A vacuum take-out tool rests on two parallel beams, and this is one of them; we need 120 a year. Measure from its middle.

Screws hold it to a base plate at x = ±60. Cross members clamp to its top at x = ±71, and a cup holder to any face as far out as x = ±316. That holder must still be able to move 25 mm outward. Everything clamps with sliding nuts: neck 6.6 mm wide, shoulders 12 mm wide, body 4.5 mm high below them, with its two long lower edges bevelled 2.5 mm at 45°. A sprung ball under each nut needs a floor 7.8 mm below the beam's face. The holder's nut is 22 mm long.

The end caps are 25 mm square, with a barbed peg for a 4.2 mm hole and tabs reaching 7 mm into the slots. A 6 mm hose should lie in a slot. 20 N at the end may bend the beam by 0.5 mm at most, joints included.

Four equal slots along the full length call for an extrusion, sawn to length and anodised. 6063-T6 takes such thin lips and hollow shapes well.

The caps set the section at 25 mm square with a 4.2 mm bore. Each slot narrows to 7 mm, for the nut's neck and for the hose, and widens to 13 mm behind 2.2 mm lips, for its shoulders. The chamber's lower corners slope inward, which leaves more metal round the core.

The length follows from the outermost holder: 316 mm, half its nut 11 mm, the cap's tabs 7 mm, and 28.5 mm to move. That makes 362.5 mm, so 725 mm in all.

With a second moment of about 18,700 mm⁴, 20 N at the end gives 20 · 302² · 422 / (3 · 69,000 · 18,700) = 0.20 mm. The rest is left for the joints, which need a test.

The part in build123d (millimetres):

```python
"""Lower rail."""

from build123d import *

RAIL, RAIL_R = 25, 1
LOWER_L = 725
SLOT_W, STEP_W, STEP_H = 7, 9, 0.6
LIP, CHAMBER_W, CHAMBER_H, SLOT_DEPTH, RAIL_BORE, DIE_R = 2.2, 13, 2.4, 7.8, 4.2, 0.4


def rail_section():
    """25 x 25 with four T-slots for the kit's channel nuts."""
    face, floor = RAIL / 2, RAIL / 2 - SLOT_DEPTH
    knee = face - LIP - CHAMBER_H
    half = [(STEP_W / 2, face + 1), (STEP_W / 2, face - STEP_H), (SLOT_W / 2, face - STEP_H), (SLOT_W / 2, face - LIP),
            (CHAMBER_W / 2, face - LIP), (CHAMBER_W / 2, knee), (CHAMBER_W / 2 - (knee - floor), floor)]
    with BuildSketch() as slot:
        Polygon(*[(-x, y) for x, y in half], *half[::-1], align=None)
        fillet(slot.vertices().filter_by_position(Axis.Y, 0, face - LIP), DIE_R)
    with BuildSketch() as section:
        RectangleRounded(RAIL, RAIL, RAIL_R)
        with PolarLocations(0, 4):
            add(slot.sketch, mode=Mode.SUBTRACT)
        Circle(RAIL_BORE / 2, mode=Mode.SUBTRACT)
    return section.sketch


length = LOWER_L

section = Plane.YZ * rail_section()
with BuildPart() as part:
    extrude(section, amount=length / 2, both=True)

result = part.part
```
